At the upper end of a demolition robot's first boom, a pair of plates forms the fork for the elbow and for the head of the boom's own cylinder. This plate is on the side where the pins enter, from outside. From the boom's lower pivot, with x along the boom, the elbow pin is at (900, 0) and the cylinder pin at (921, 91); both are 35 mm and do not turn. The boom is a steel tube 80 mm deep about the x axis. It ends at x = 809, with a 6 mm cap, and the plate lies against its side. A 76 mm ring is welded outside round the elbow pin. Shocks load each plate with 44 kN at the cylinder pin and 46 kN at the elbow pin, nearly along the boom and sometimes opposed. Make 150 a year.

Beyond the tube's end only the two plates carry the load, so the neck there decides the material. It is about 78 mm high. With the pins pulling opposite ways it bends under 44 kN × 83 mm + 46 kN × 8 mm = 4.0 kN m. On 12 mm plate that is 4.02e6 / 12,200 = 330 MPa. With both pulling the same way it bends less, under 44 kN × 83 mm - 46 kN × 8 mm = 3.3 kN m, but also carries 90 kN along the boom: 3.28e6 / 12,200 + 90,000 / (12 × 78) = 365 MPa. S355 yields at 355 MPa, so the plate is wear steel 450 HB, laser-cut and welded with preheat. The stronger steel does not make the welds last longer in fatigue; their life is still to be worked out from the daily loads.

Rounds of 46 mm at the elbow and 42 mm at the cylinder pin keep metal round both holes. Towards the boom's foot the plate overlaps the tube by 191 mm and narrows to 38 mm, which lets the load pass into the tube gradually.

The edges have a 0.5 mm chamfer. Both holes are bored in line with the other plate after welding. The cylinder pin's hole has a 1 mm lead-in outside. The elbow's hole is plain: the ring covers its outer edge, where a lead-in would guide no pin, and no tool reaches it after boring. The ring has its own lead-in, in its outer edge, and that one guides the pin.

CAD program (build123d, mm):

```python
"""Near head plate."""

import math
from build123d import *

BOOM1_LENGTH = 900
REAR_HEAD = (921, 91)  # first cylinder, on the first boom
PIN_D = 35
PLATE_T, LOBE_R = 12, 42
LEAD_IN = 1
EDGE_BREAK = 0.5  # chamfer on cut edges that a hand meets, where the piece is not tumbled


def turned(point, angle):
    return Vector(*point).rotate(Axis.Z, angle)


def heading(a, b):
    return math.degrees(math.atan2(b.Y - a.Y, b.X - a.X))


def lobe(centre, radius):
    """A round of an outline about a centre; a negative radius is a hollow."""
    return Vector(*centre), radius, 0


def corner(x, y, radius=0):
    return Vector(x, y), 0, radius


def outline(*nodes):
    """A flat face: straight edges run anticlockwise from each lobe or rounded corner to the next."""
    ways = []
    for (a, first, _), (b, second, _) in zip(nodes, nodes[1:] + nodes[:1]):
        ways.append(turned((1, 0), heading(a, b) - math.degrees(math.asin((second - first) / (b - a).length))))
    ends = []
    for (centre, radius, rounding), coming, going in zip(nodes, ways[-1:] + ways, ways):
        back = rounding * math.tan(math.radians(coming.get_angle(going)) / 2)
        ends.append((centre + turned(coming, -90) * radius - coming * back, centre + turned(going, -90) * radius + going * back, coming))
    edges = []
    for (start, end, coming), following in zip(ends, ends[1:] + ends[:1]):
        if (end - start).length > 1e-6:
            edges.append(Edge.make_tangent_arc(start, coming, end))
        edges.append(Edge.make_line(end, following[0]))
    return Face(Wire(edges))


def fork_plate(shape, thickness, pins, tapped=(), cut_outs=(), edge=EDGE_BREAK):
    """One plate of a fork: line-bored for its pins, which enter at the top, and tapped M8 where it takes screws."""
    with BuildPart() as plate:
        with BuildSketch():
            add(shape)
        extrude(amount=thickness)
        if edge:
            chamfer(plate.edges().filter_by(Plane.XY), edge)
        for cut_out in cut_outs:
            extrude(cut_out, amount=thickness, mode=Mode.SUBTRACT)
        with Locations(*[(x, y, thickness) for x, y, _ in pins]):
            CounterSinkHole(PIN_D / 2, PIN_D / 2 + LEAD_IN, counter_sink_angle=90)
        if tapped:
            with Locations(*tapped):
                Hole(4)
    return plate.part


def disc(centre, diameter):
    return Pos(*centre) * Face(Wire.make_circle(diameter / 2))


HEAD_PINS = [(*REAR_HEAD, -130), (BOOM1_LENGTH, 0, 180)]
tapped = ()
cut_outs = [disc((BOOM1_LENGTH, 0), PIN_D)]  # the elbow's hole, line-bored too, but plain: the ring over it has the lead-in

shape = outline(lobe((BOOM1_LENGTH, 0), 46), lobe(REAR_HEAD, LOBE_R), corner(872, 54, 24), corner(760, 42, 300), corner(618, 19, 12), corner(618, -19, 12), corner(840, -33, 200))

result = fork_plate(shape, PLATE_T, HEAD_PINS[:1], tapped, cut_outs)
```
